Half of a toy robot's gear case; the gears must stay visible. Datum: wheel axle and mid-plane; (y back, z up), x outward.

- Rods 1.5 by 22 mm, centred on the mid-plane, at (0, 24.1), (-9.2, 21.0), (-3.1, 14.3), (3.9, 8.7). Their gears end at x = 8, 1.5, 6.9, 0; the largest is 13.8 mm across.
- Wheel 14.5 mm across, 10 mm wide, open below; 6.8 mm journal; crank disc from x = 12.55.
- Motor pinion 6.1 mm across, upright at x = y = 0: comes down through the base to z = 28.5 and drives the crown gear on the first rod.
- Other half: 4.3 mm seats, 1.1 mm deep, at (-12.8, 10) and (13.2, 13), the second slotted; 2 by 6 mm screws.
- Base above, underside at z = 30.8: channels 1.5 mm high at y = ±18.6 to ±21.1, x = 4 to 10; stops reach x = 1.01.
- Thigh at (7, 17): 7.2 mm bore, ledge 4.6 mm outside x = 12.4, recess 8.4 mm. Snaps on.
- The journal carries up to 3 N. 50,000 a year.

Clear polycarbonate shows the gears and is tough enough for snap fingers. The half is an injection-moulded cup with 1.3 mm walls, 12.4 mm deep. A bulge at the front makes room for the gear that reaches past the 30 mm body.

Four bosses stop 0.15 mm short of the gears' ends, but 0.04 mm at x = 8. Their 1.62 mm sockets slip over the rods. The journal runs straight in the wall, in a 7 mm hole.

A 4.2 mm spigot round each screw locates the halves. Rails at the top slide into the base's channels, and their notches close on its stops with 0.01 mm of squeeze, so the case has no side play.

The hip is a hollow 6.9 mm pin. Slots free two barbed fingers, which catch 0.1 mm beyond the thigh's ledge and lie inside its recess. Windows in the wall let the mould reach the barbs without slides. The rear one's lower corner follows the round of the rear screw's boss, and still clears the barb by 0.5 mm. Left square, it would cut 0.2 mm into the boss from x = 10.1 outward, and the uncut boss nearer the mid-plane would trap the mould's core. A flat on the boss would free the core too, but thin the wall round the screw's well from 1.1 mm to about 0.8 mm.

The part in CadQuery (millimetres):

```python
"""Left case, drawn in the side view about the wheel axle: X runs back, Y up, and Z outward from the mid-plane (the brief's y, z and x)."""

from math import acos, atan2, copysign, cos, degrees, dist, radians, sin, sqrt, tan
import cadquery as cq

WALL = 1.3
DRAFT, LEAST_DRAFT, BOSS_DRAFT = 0.6, 0.5, 0.8
SHUT_DRAFT = 3  # of windows, where the mould's halves shut on each other
CRUSH = 0.02
SIDES = (-1, 1)
WHEEL_R = 7.25
FLANGE_HALF = 2.7
WHEEL_HALF = 5
JOURNAL_D, JOURNAL_X = 6.8, 9.6
MODULE = 0.5
PINION = 10
CROWN_PINION = 15
SAFETY_PINION = 14
GEAR = 26
WHEEL_GEAR = 24
GEAR_ROD_D = 1.5
GEAR_ROD_LENGTH = 22
END_PLAY = 0.15
CROWN_PLAY = (0.12, 0.04)  # the mesh thrusts the crown against the left boss, which sets its depth
CROWN_X, EXTENDED_X = (-1, 8), (-1, 6.9)  # each gear's ends along its rod
FIRST_X, SAFETY_X = (-5, 1.5), (-8.5, 0)


def polar(r, angle, about=(0, 0)):
    return about[0] + r * cos(radians(angle)), about[1] + r * sin(radians(angle))


def centres(a, b):
    return MODULE * (a + b) / 2


SAFETY_ROD = polar(centres(SAFETY_PINION, WHEEL_GEAR), 66)
SHARED_ROD = polar(centres(PINION, GEAR), 141, SAFETY_ROD)
FRONT_ROD = polar(centres(PINION, GEAR), 132, SHARED_ROD)
CROWN_ROD = (0, SHARED_ROD[1] + sqrt(centres(CROWN_PINION, GEAR) ** 2 - SHARED_ROD[0] ** 2))
CASE_HALF, CASE_DEPTH, CASE_TOP = 12.4, 15, 30.8
CASE_TIP_R, CASE_FLANK, CASE_BULGE_R = 6.5, 48, 8.6
CASE_SCREWS, CASE_BOSS_D, CASE_SCREW_SEAT = ((-12.8, 10), (13.2, 13)), 6.4, 1
SPIGOT_D, SPIGOT_H = 4.2, 1
ROD_SOCKET, ROD_FITS = 2, (GEAR_ROD_D - CRUSH / 2, GEAR_ROD_D + 0.12)  # depth, and bore in the right and the left half
WINDOW_TOP, WINDOW_HALF = 2.5, WHEEL_HALF + 0.5
RAIL_REACH = 21
RAIL_T = 1.4
RAIL_STOP = 1
HIP = (7, 17)
HIP_D = 6.9
THIGH_LEVELS = (4.1, 5.9)
HIP_LEDGE = THIGH_LEVELS[1] - 1.3
HIP_NECK = CASE_HALF + HIP_LEDGE + 0.1
SCREW_CLEAR = 2.2
SCREW_WELL = 3.9


def rect(x0, x1, y0, y1):
    return cq.Workplane("XY").moveTo((x0 + x1) / 2, (y0 + y1) / 2).rect(abs(x1 - x0), abs(y1 - y0))


def disc(d, *at):
    return cq.Workplane("XY").pushPoints(list(at) or [(0, 0)]).circle(d / 2)


def bearing(a, b):
    return degrees(atan2(b[1] - a[1], b[0] - a[0]))


def pad(outline, start, end, draft=None):
    """Extrudes an outline between two levels. It narrows toward the second by the mould's draft, unless it is under 3 mm high."""
    draft = DRAFT * (abs(end - start) > 2.9) if draft is None else draft
    prism = outline.extrude(abs(end - start), taper=draft)
    if end < start:
        prism = prism.mirror("XY")
    return prism.translate((0, 0, start))


def lean(height, draft=SHUT_DRAFT):
    return height * tan(radians(draft))


def wedge(foot, head, start, end):
    """A block between two outlines at two levels, whose sides each have a draft of their own."""
    wires = [foot.translate((0, 0, start)).val(), head.translate((0, 0, end)).val()]
    return cq.Workplane(obj=cq.Solid.makeLoft(wires, True))


def window(back, face, y, width, start, end, back_draft=0.0):
    """The room through which the mould reaches a barb or ledge at the second level, from x = back to face. Its three open sides lean."""
    way, half, flare = copysign(1, face - back), width / 2, lean(abs(end - start))
    foot = rect(back - way * lean(abs(end - start), back_draft), face + way * flare, y - half - flare, y + half + flare)
    return wedge(foot, rect(back, face, y - half, y + half), start, end)


def lead_in(d, level, into, at=(0, 0), size=0.3):
    """The chamfer at the mouth of a hole that runs up (1) or down (-1) from that level."""
    cone = cq.Solid.makeCone(d / 2 + size, d / 2, size, cq.Vector(*at, level), cq.Vector(0, 0, into))
    return cq.Workplane(obj=cone)


def case_outline(inset=0.0, bosses=False):
    """The case's outline, with or without the screws' bosses and the fillets beside them."""
    flank = (CASE_DEPTH - CASE_TIP_R * cos(radians(CASE_FLANK))) / (1 - cos(radians(CASE_FLANK)))
    centre = polar(CASE_TIP_R - flank, -CASE_FLANK)
    boss_r, fillet_r = CASE_BOSS_D / 2, 1.2
    sides = []
    for s, (x, y) in zip(SIDES, CASE_SCREWS):
        points = [(CASE_DEPTH - inset, centre[1])]
        if bosses:
            boss = (s * x, y)
            reach, arm, span = flank + fillet_r, boss_r + fillet_r, dist(centre, boss)
            spread = degrees(acos((reach**2 + span**2 - arm**2) / (2 * reach * span)))
            for turn in (1, -1):  # above and below the boss
                angle = bearing(centre, boss) + turn * spread
                corner = polar(reach, angle, centre)
                ends = [polar(flank - inset, angle, centre), polar(boss_r - inset, bearing(boss, corner), boss)]
                points += ends[::turn]
        points.append(polar(CASE_TIP_R - inset, -CASE_FLANK))
        sides.append([(s * px, py) for px, py in points])
    front, rear = sides
    outline = cq.Workplane("XY").moveTo(front[0][0], CASE_TOP + 8).lineTo(*front[0])
    for point in front[1:] + rear[::-1]:
        outline = outline.tangentArcPoint(point, relative=False)
    return outline.lineTo(rear[0][0], CASE_TOP + 8).close()


def case_room():
    """The hollow of the half, with the bulge for the front gear, and what opens from it."""
    depth = CASE_HALF - WALL
    mouth = CASE_DEPTH - WALL + lean(depth)
    room = (
        pad(case_outline(WALL), 0, depth)
        .faces(">Z").edges().fillet(1)
        .union(pad(disc(2 * (CASE_BULGE_R - WALL), FRONT_ROD), 0, 4.5 - WALL))
        .union(pad(rect(-12, 12, -10, WINDOW_TOP), 0, WINDOW_HALF, SHUT_DRAFT))
        .union(pad(rect(-mouth, mouth, CASE_TOP - 0.9, CASE_TOP + 9), 0, depth, SHUT_DRAFT))  # the open top
    )
    for s in SIDES:  # notches for the base's stops, and windows that let the mould reach the hip's barbs
        room = room.union(pad(rect(s * (RAIL_REACH - 2.6), s * (RAIL_REACH + 1), CASE_TOP - 3, CASE_TOP + 1), 0, RAIL_STOP))
        room = room.union(window(HIP[0] + s * (HIP_D / 2 - 0.28), HIP[0] + s * (HIP_D / 2 + 0.9), HIP[1], 2.3, depth - 1, HIP_NECK, DRAFT))
    # the screws' bosses; the rear window gives way to its neighbour, which would trap the core
    return room.cut(pad(disc(CASE_BOSS_D, *CASE_SCREWS), HIP_NECK, 0))


def hip_pin():
    """A hollow pin with two barbed fingers, on which the thigh's ring turns."""
    root, neck, r = CASE_HALF, HIP_NECK, HIP_D / 2
    pin = pad(disc(HIP_D, HIP), root, neck + 1.2, BOSS_DRAFT)
    for s in SIDES:
        barb = [(r - 0.5, neck), (r + 0.45, neck), (r + 0.45, neck + 0.3), (r - 0.2, neck + 1.2), (r - 0.5, neck + 1.2)]
        pin = pin.union(
            cq.Workplane("XZ", origin=(0, HIP[1], 0))
            .polyline([(HIP[0] + s * x, z) for x, z in barb])
            .close()
            .extrude(1.1, both=True)
        )
        pin = pin.cut(pad(rect(HIP[0] - 5, HIP[0] + 5, HIP[1] + s * 1.1, HIP[1] + s * 2.1), neck + 1.2, root, LEAST_DRAFT))
    return pin.cut(pad(disc(HIP_D - 2.6, HIP), neck + 1.2, root, BOSS_DRAFT))


outer, inner = CASE_HALF, CASE_HALF - WALL

case = (
    wedge(case_outline(bosses=True), case_outline(lean(outer, DRAFT), bosses=True), 0, outer)
    .faces(">Z").edges("not >Y").fillet(2.2)
    .union(pad(disc(2 * CASE_BULGE_R, FRONT_ROD), 0, 4.5))
    .union(pad(rect(-RAIL_REACH, RAIL_REACH, CASE_TOP - RAIL_T, CASE_TOP), 0, CASE_HALF - 2.4, 0.5))
    .union(hip_pin())
    .cut(case_room())
    .cut(pad(rect(-30, 30, CASE_TOP - 0.15, CASE_TOP + 20), outer, 0))
)

# a spigot round each screw locates the halves
case = (
    case.union(pad(disc(SPIGOT_D, *CASE_SCREWS), 0, -SPIGOT_H).faces("<Z").edges().chamfer(0.3))
    .cut(pad(disc(SCREW_WELL + 2 * lean(CASE_HALF, LEAST_DRAFT), *CASE_SCREWS), outer, CASE_SCREW_SEAT, LEAST_DRAFT))
    .cut(pad(disc(SCREW_CLEAR, *CASE_SCREWS), -SPIGOT_H, CASE_SCREW_SEAT))
)

# straight sockets slip over the rods
ends = {
    CROWN_ROD: CROWN_X[1] + CROWN_PLAY[1],
    FRONT_ROD: FIRST_X[1] + END_PLAY,
    SHARED_ROD: EXTENDED_X[1] + END_PLAY,
    SAFETY_ROD: SAFETY_X[1] + END_PLAY,
}
socket, floor = GEAR_ROD_LENGTH / 2 - ROD_SOCKET, GEAR_ROD_LENGTH / 2 + 0.2
fit = ROD_FITS[1]
for at, end in ends.items():
    mouth = fit + 0.03 + 2 * lean(abs(socket - end), DRAFT)
    case = (
        case.union(pad(disc(4.2, at), inner, end, BOSS_DRAFT))
        .cut(pad(disc(mouth, at), end, socket, DRAFT))
        .cut(pad(disc(fit, at), socket, floor))
        .cut(lead_in(mouth - 0.05, end, 1, at, 0.4))
    )

case = (
    # the bosses give way to the tips of gear and wheel
    case.cut(pad(disc(MODULE * (GEAR + 2) + 0.4, SHARED_ROD), 0, EXTENDED_X[1] + END_PLAY, 0))
    .cut(pad(disc(2 * WHEEL_R + 0.7), 0, FLANGE_HALF + 0.5, 0))
    .union(pad(disc(2 * (CASE_TIP_R - WALL) + 0.6), inner, JOURNAL_X + 0.3))
    .cut(pad(disc(JOURNAL_D + 0.2), outer, JOURNAL_X, 0))
    .cut(lead_in(JOURNAL_D + 0.2, outer, -1))
)

result = case
```
